Eight of these hold the two end caps on an air cylinder's barrel, so we need 160,000 a year. Each sits in a cap, in a 14.2 mm bore that goes 36.3 mm down from the mounting face, then passes a 10.5 mm hole through the last 6.7 mm and enters an M10 thread, 23 mm deep, in aluminium.

The same spot must also offer the customer an M10 thread 17 mm deep for brackets, which lie flat on the mounting face. Peak pressure pulls 3.8 kN on each screw, and the bracket pulls up to 3.1 kN. The screw can be reached only from the mounting face.

One screw has to clamp the cap and carry the bracket's thread, so its head becomes a long sleeve: 13.5 mm across and 36 mm long, ending 0.3 mm below the face so the bracket bears on the cap. The M10 thread comes first. A 6 mm key socket lies beneath it, where the key reaches it through the 8.5 mm thread core.

The threaded wall is 1.75 mm thick, an area of 65 mm², and 3.1 kN stresses it to 48 MPa, apart from the bracket bolt's own tightening. The shank is 26 mm long and gives about 18 mm of thread in the aluminium. Tightened to 25 N m it clamps with about 13 kN, well above 3.8 kN. It goes into the aluminium with thread locker, because undoing a bracket bolt could otherwise turn the screw out too.

At 160,000 a year cold heading wastes little steel. I use 23MnB4, roll the outer thread, broach the socket, tap the head, temper to class 8.8 and zinc plate.

CAD program (FreeCAD, mm):

```python
"""Cap screw. A hollow head: the mounting thread first, the key socket beneath it.

z = 0 is under the head; +z points to the cap's mounting face, which lies at z = 36.3.
"""

import math

import FreeCAD as App
import Part
from FreeCAD import Vector

MOUNT_D, MOUNT_PITCH, MOUNT_DEPTH = 10, 1.5, 17  # ISO 15552 RT and BG
MOUNT_CORE_D = MOUNT_D - MOUNT_PITCH
EDGE = 0.5
KEY_PLAY = 0.05  # across the flats of key sockets
SCREW_SEAT_DEPTH = 36.3
HEAD_D, HEAD_L, HEAD_EDGE_R, HEAD_MOUTH_D = 13.5, SCREW_SEAT_DEPTH - 0.3, 0.8, MOUNT_D + 0.2
SHANK_L, SHANK_PLAIN_L, SHANK_D, HEAD_BREAK = 26, 6, 9.03, 0.1
HEAD_HOLE_DEPTH, SCREW_KEY, SCREW_KEY_DEPTH, SCREW_PILOT_DEPTH = 20, 6, 5, 26  # ISO 2936 hexagon key


def half_section(points):
    """A half section to revolve about Z. A point is (radius, z)."""
    corners = [Vector(r, 0, z) for r, z in points]
    return Part.Face(Part.makePolygon(corners + corners[:1]))


screw = half_section([(0, HEAD_L), (HEAD_D / 2, HEAD_L), (HEAD_D / 2, HEAD_BREAK), (HEAD_D / 2 - HEAD_BREAK, 0), (SHANK_D / 2 + EDGE, 0), (SHANK_D / 2, -EDGE),
                      (SHANK_D / 2, -SHANK_PLAIN_L), (MOUNT_D / 2, -SHANK_PLAIN_L), (MOUNT_D / 2, 1 - SHANK_L), (MOUNT_D / 2 - 1, -SHANK_L),
                      (0, -SHANK_L)]).revolve(Vector(0, 0, 0), Vector(0, 0, 1), 360)
head_edge = [e for e in screw.Edges if isinstance(e.Curve, Part.Circle) and abs(e.CenterOfMass.z - HEAD_L) < 1e-6]
screw = screw.makeFillet(HEAD_EDGE_R, head_edge)

top, down = Vector(0, 0, HEAD_L), Vector(0, 0, -1)
screw = screw.cut(Part.makeCylinder(MOUNT_D / 2, MOUNT_DEPTH, top, down))
screw = screw.cut(Part.makeCylinder(MOUNT_CORE_D / 2, HEAD_HOLE_DEPTH, top, down))
screw = screw.cut(Part.makeCone(HEAD_MOUTH_D / 2, 0, HEAD_MOUTH_D / 2, top, down))
screw = screw.cut(Part.makeCylinder(SCREW_KEY / 2, SCREW_PILOT_DEPTH, top, down))

key_r = (SCREW_KEY + KEY_PLAY) / 2 / math.cos(math.radians(30))
corners = [Vector(key_r * math.cos(math.radians(60 * i)), key_r * math.sin(math.radians(60 * i)), HEAD_L - HEAD_HOLE_DEPTH)
           for i in range(6)]
socket = Part.Face(Part.makePolygon(corners + corners[:1])).extrude(Vector(0, 0, -SCREW_KEY_DEPTH))
screw = screw.cut(socket).removeSplitter()

result = screw
Part.show(result)
```
